Background: an ABS cover, about 1 kg, hangs under the steel base plate of a pick robot. Two screws hold its outer side. The inner side, which no tool reaches from the front, hangs on this piece by one M4 screw from above, through the plate.

Requirements:
- Datum: the screw's axis and the plate's underside, where the cover's rim ends.
- The cover's inner wall, flat, stands 7.2 from the screw's axis at 10 under the plate, and leans 1° away from it upward, to 7.35 at the plate.
- Along the wall there is room from 11 on one side of the axis (a cable notch) to 9.5 on the other (the rim drops away).
- Thread: a knurled M4 heat-set insert, 5 across and 8 long.
- Dry side of the cover, shaken by the robot's moves.
- 300 a year.

With no access from inside, the thread has to be part of the cover, so this is a small block glued to its wall. ABS bonds well to the ABS cover and takes a hot-set insert.

It is cut from 10 mm sheet, which holds the 8 mm insert with 2 to spare. Its width of 16 stays inside the room along the wall, by 3 and 1.5. The hole is in the middle of a 14.3 length, so the block fits either way round and leaves 4.7 of plastic beside the insert.

The glued face is 16 x 10 = 160 mm². Even the whole 1 kg shaken at 10 g, about 100 N, puts only 0.6 MPa of shear on it. The screw pulls 7.2 from that face, though, and so bends the joint too: 100 x 7.2 = 720 N mm over 16 x 10² / 6 = 267 mm³ is 2.7 MPa of tension at its lower edge. A methacrylate adhesive holds more than twice that on ABS. It also fills the wedge that the wall's lean leaves, from nothing at the block's foot to 0.17 at the rim. The insert's hole is drilled in a jig, square to the face. It is 4.6 wide, 0.4 less than the insert, so the knurl melts 0.2 into the plastic all round. In a hole of 5 the knurl would have no plastic to melt into, and the screw could pull the insert out.

CAD program (CadQuery, mm):

```python
"""Tub lug. Glued to the inner wall of the tub, which is the cover, flush with its rim. The screw's axis is z, and the plate's underside is z = 10"""

import math
import cadquery as cq

PLATE_UP = 86
WALL = 3
SEAM = 66
COVER_HALF = 89
SIDE_DRAFT = 1
TUB_LUG_AT, TUB_LUG_W, TUB_LUG_T = (-79, 120), 16, 10  # the inner side hangs on one screw from above
INSERT_M4 = (5, 8)  # across, long
INSERT_BITE = 0.4  # the hole is narrower by this, for the knurl to melt into


def slope(angle):
    return math.tan(math.radians(angle))


wall = COVER_HALF - WALL + (PLATE_UP - TUB_LUG_T - SEAM) * slope(SIDE_DRAFT)

lug = (
    cq.Workplane("XY")
    .rect(2 * (wall + TUB_LUG_AT[0]), TUB_LUG_W)
    .extrude(TUB_LUG_T)
    .faces(">Z")
    .workplane()
    .hole(INSERT_M4[0] - INSERT_BITE)
)

result = lug
```
